- Holds six pins in a connector's hood: 16 A, 500 V, 8 mm creepage between mated poles.
- Datum: centre of the hood's screw faces, z toward the mate, in mm.
- Four M3 screws on 44 × 27 clamp earth plates, z 0 to 2, |x| over 13.7, with 2.5 holes at (±16.5, ±9.5). Their springs, 7 wide, rise at |x| 14.2 to 18.
- Pins: 8 × 8 grid, three by two; 2.5 shank to z 15, 6 body from z 2 to −8. Side screws at z −4, heads 5.6, reached along y.
- Retainer closes the back at z −13; its end loops have eyes 4.4 wide, up to z −3.8.
- Mating block: 24 × 16 with ends 29 × 8, face at z 4.8, wells 5.4 wide and 2.8 deep round the pins. Ribs 2.4 wide, 1.5 proud: x ±8 at −y, x 0 at +y. Its deck is at z 18.
- 100 °C; 100,000 a year.

Creepage shapes the front. On a flat face the pins would be 5.5 mm apart. A turret round each pin, 4.7 mm wide and 2.8 mm high, enters the mate's well and stretches the mated path to about 8.6 mm.

A shroud, 1.5 mm thick at its root, surrounds the mating block with at least 0.25 mm of play. Its grooves match the unequal ribs, so the block enters one way only. A 0.7 mm lead-in helps it start.

The 2 mm deck lies on the earth plates. It is notched for the four screws and slotted for the springs. Behind it, six square cells take the terminals, and round ports reach out to 15.5 mm from the centre line, so the screw heads stay sunk in plastic. Two barbs, 0.6 mm proud, catch the retainer's loops. Four 2.4 mm studs pass through the earth plates and are heat-staked over them. The program draws them staked, with 4 mm heads; the mould must leave them straight, down to z −2.8, to pass the 2.5 mm holes and give enough plastic for the heads.

All this suits one moulding in flame-retardant polycarbonate, with 0.5° of draft and slides for the ports.

The part in CadQuery (millimetres):

```python
"""Male insert."""

from math import radians, tan
import cadquery as cq

FIXING = (44, 27)
FEMALE_Z, MALE_Z = 16, 38  # the faces that the two inserts are screwed to, from the underside of the connector's base; only their distance counts here
PITCH, COLUMNS, DRAFT = 8, 3, 0.5
DECK, DECK_T, DECK_NOTCH = (50, 33.6, 1), 2, 3.5  # lies on the earth plates and closes the housing
BACK, BACK_Z, CELL = (25.6, 17.6, 1.5), -13, 6.5  # terminal block with a square cell for each contact
PORT_D, PORT_OUTSIDE, PORT_Y = 6, 8.8, 15.5  # screw ports
BLOCK = (24, 16, 2)
KEYS, KEY = [(-PITCH, 1), (PITCH, 1), (0, -1)], (2.4, 1.5)  # place and side of the polarising ribs
SHROUD_T, SHROUD_PLAY, LEAD_IN, EARTH_POCKET, FACE_GAP = 1.5, 0.25, 0.7, (36, 8, 1), 0.8
PIN_HOLE_D = 2.6
TURRET_D = 4.7
TURRET_H = 2.8
BARB_Z, BARB_H, BARB_W, BARB_L = -4, 0.6, 4, 2.5
STUD_AT, STUD_D, STUD_HEAD_D, STUD_HEAD_H = (16.5, 9.5), 2.4, 4, 1  # heat-staked over the brackets
FIT = 0.1
CLAMP_Z = -6
LEAF_T = 0.3
BRACKET_T = 1.5
STRIP_T = 0.5
TONGUE_W = 7
BLADE_X = 14.5
SEAT_Z = BRACKET_T + STRIP_T
DECK_Z = SEAT_Z + DECK_T
MATING_H = MALE_Z - FEMALE_Z - 2 * DECK_Z - FACE_GAP
POLES = [((column - (COLUMNS - 1) / 2) * PITCH, side * PITCH / 2) for side in (1, -1) for column in range(COLUMNS)]
CELLS = [((column - (COLUMNS - 1) / 2) * PITCH, side * (PITCH + LEAF_T) / 2) for side in (1, -1) for column in range(COLUMNS)]


def rounded(length, width, radius, places=((0, 0),)):
    """A sketch of a rounded rectangle at each of the places."""
    return cq.Sketch().push(places).rect(length, width).reset().vertices().fillet(radius)


def seat():
    """The workplane on the underside of the deck."""
    return cq.Workplane("XY", origin=(0, 0, SEAT_Z))


def cells():
    """The six cells that take the terminals from the back."""
    return seat().placeSketch(rounded(CELL, CELL, 0.5, CELLS)).extrude(BACK_Z - SEAT_Z, taper=-DRAFT)


def deck(slot_x):
    """The deck: notched for the fixing screws, slotted for the earth tongues, and open over the barbs."""
    corners = [(i * (FIXING[0] / 2 + DECK_NOTCH), j * (FIXING[1] / 2 + DECK_NOTCH)) for i in (1, -1) for j in (1, -1)]
    notches = rounded(4 * DECK_NOTCH, 4 * DECK_NOTCH, DECK_NOTCH, corners)
    plate = seat().placeSketch(rounded(*DECK)).extrude(DECK_T)
    plate = plate.cut(seat().placeSketch(notches).extrude(DECK_T))
    for start, width in ((BACK[0] / 2, BARB_W + 2 * FIT), (slot_x, TONGUE_W + 4 * FIT)):
        slots = seat().rarray(start + EARTH_POCKET[0] / 2, 1, 2, 1).rect(EARTH_POCKET[0] / 2 - start, width)
        plate = plate.cut(slots.extrude(DECK_T))
    return plate


def insert_back(slot_x, bore_d):
    """Deck, terminal block, screw ports, barbs for the retainer and studs for the earth plates, drawn as staked."""
    end, z = BACK[0] / 2, SEAT_Z + CLAMP_Z
    back = deck(slot_x).union(seat().placeSketch(rounded(*BACK)).extrude(BACK_Z - SEAT_Z, taper=DRAFT))

    for x, y in POLES:
        port = cq.Workplane(cq.Plane((x, 0, z), (1, 0, 0), (0, y, 0))).workplane(offset=PITCH - 0.5)
        back = back.union(port.circle(PORT_OUTSIDE / 2).extrude(PORT_Y - PITCH + 0.5, taper=DRAFT))
    for x, y in POLES:
        back = back.cut(
            cq.Workplane(
                obj=cq.Solid.makeCone(
                    PORT_D / 2, PORT_D / 2 + FIT, PORT_Y - PITCH / 2, cq.Vector(x, y, z), cq.Vector(0, y, 0)
                )
            )
        )

    barb = [(end - 0.2, BARB_Z - BARB_L), (end + BARB_H, BARB_Z - 0.5), (end + BARB_H, BARB_Z)]
    barbs = (
        cq.Workplane("XZ")
        .polyline(barb + [(-x, height) for x, height in reversed(barb)])
        .close()
        .extrude(BARB_W / 2, both=True)
    )
    bores = seat().pushPoints(POLES).circle(bore_d / 2).extrude(DECK_T)
    studs = seat().rarray(2 * STUD_AT[0], 2 * STUD_AT[1], 2, 2).circle(STUD_D / 2).extrude(-SEAT_Z, taper=DRAFT)
    heads = cq.Workplane("XY").rarray(2 * STUD_AT[0], 2 * STUD_AT[1], 2, 2).circle(STUD_HEAD_D / 2).extrude(-STUD_HEAD_H)
    return back.union(barbs).cut(cells()).cut(bores).union(studs).union(heads)


def keyed_block(grow, taper, lead):
    """The mating block's shape with its polarising ribs and lead-in, its ends lengthened to make room for the earth springs; grown, it gives the faces of the shroud."""
    plans = [((0, 0), *BLOCK), ((0, 0), *EARTH_POCKET), *(((x, -side * BLOCK[1] / 2), KEY[0], 2 * KEY[1], 1) for x, side in KEYS)]
    rise = MATING_H - abs(lead)
    upper = grow - rise * tan(radians(taper))
    block = cq.Workplane("XY")
    for at, length, width, radius in plans:
        sections = [
            rounded(length + 2 * more, width + 2 * more, radius + more, [at]).moved(cq.Location(cq.Vector(0, 0, z)))
            for z, more in {0: grow, rise: upper, MATING_H: upper - lead}.items()
        ]
        block = block.union(cq.Workplane("XY", origin=(0, 0, DECK_Z)).placeSketch(*sections).loft(ruled=True))
    return block


r, top = PIN_HOLE_D / 2, DECK_Z + TURRET_H
turret = (
    cq.Workplane("XZ")
    .polyline([(r, DECK_Z), (TURRET_D / 2, DECK_Z), (TURRET_D / 2 - 0.03, top), (r, top)])
    .close()
    .revolve(360, (0, 0, 0), (0, 1, 0))
    .faces(">Z")
    .edges(cq.selectors.RadiusNthSelector(-1))
    .fillet(0.3)
)

body = (
    keyed_block(SHROUD_PLAY + SHROUD_T, DRAFT, 0)
    .cut(keyed_block(SHROUD_PLAY, -DRAFT, -LEAD_IN))
    .union(insert_back(BLADE_X - STRIP_T, PIN_HOLE_D))
)
for x, y in POLES:
    body = body.union(turret.translate((x, y, 0)))

result = body
```
